We need 8,000 a year of an anchorage for the door hinges of a steel cabinet, four to a cabinet. Each hinge leaf is held by two M5 screws, one 20 above and one 20 below the hinge's middle. They pass through the side panel and the front frame's side flange, and your piece takes them behind that flange.

The flange is mild steel, 1.5 thick. Measured back from the frame's front face, it is flat from 3 to 25, and the screws are at 13. At the lower hinge the flange ends 29 below the hinge's middle. Insulation begins 8.5 behind the flange, and the screw ends need some of that.

With someone leaning on the open door, each screw is pulled with up to 780 N. The screws are undone when the door is rehung, and nobody can then reach behind the flange. The frame is painted after assembly.

Nobody can hold a loose nut behind the flange, so the threads must belong to the frame. The flange alone would give an M5 screw, with its 0.8 mm pitch, fewer than two turns. A 5 mm plate gives six, ample for 780 N and for repeated rehanging, and leaves 3.5 mm for the screw ends before the insulation.

The plate is 18 × 56. Its width puts 9 mm on either side of the screw line, so it starts 1 mm clear of the frame's bend and ends 3 mm short of the flange's edge. Its length puts 28 mm on either side of the middle, 1 mm inside the flange's lower end.

It is DC01, which welds readily to the mild steel frame and takes the same powder coat. Both threads are plugged while the frame is painted, as a coat on their flanks would keep the screws out. The outline is laser cut with 2 mm corners; the two holes are drilled and tapped M5. It is the same either way up, so it cannot be welded on upside down.

The model, in CadQuery:

```python
"""Hinge strip.

X runs back from the screw line, which is 13 behind the frame's front face,
and Y runs up from the hinge's middle.
"""

import cadquery as cq

HINGE_PITCH = 40
TAPPED_T = 5

front = 9
below = 28
above = 28

result = (
    cq.Workplane("XY", origin=((9 - front) / 2, (above - below) / 2, 0))
    .rect(front + 9, below + above)
    .extrude(TAPPED_T)
    .edges("|Z")
    .fillet(2)
    .cut(
        cq.Workplane("XY")
        .pushPoints([(0, -HINGE_PITCH / 2), (0, HINGE_PITCH / 2)])
        .circle(2.5)
        .extrude(TAPPED_T)
    )
)
```
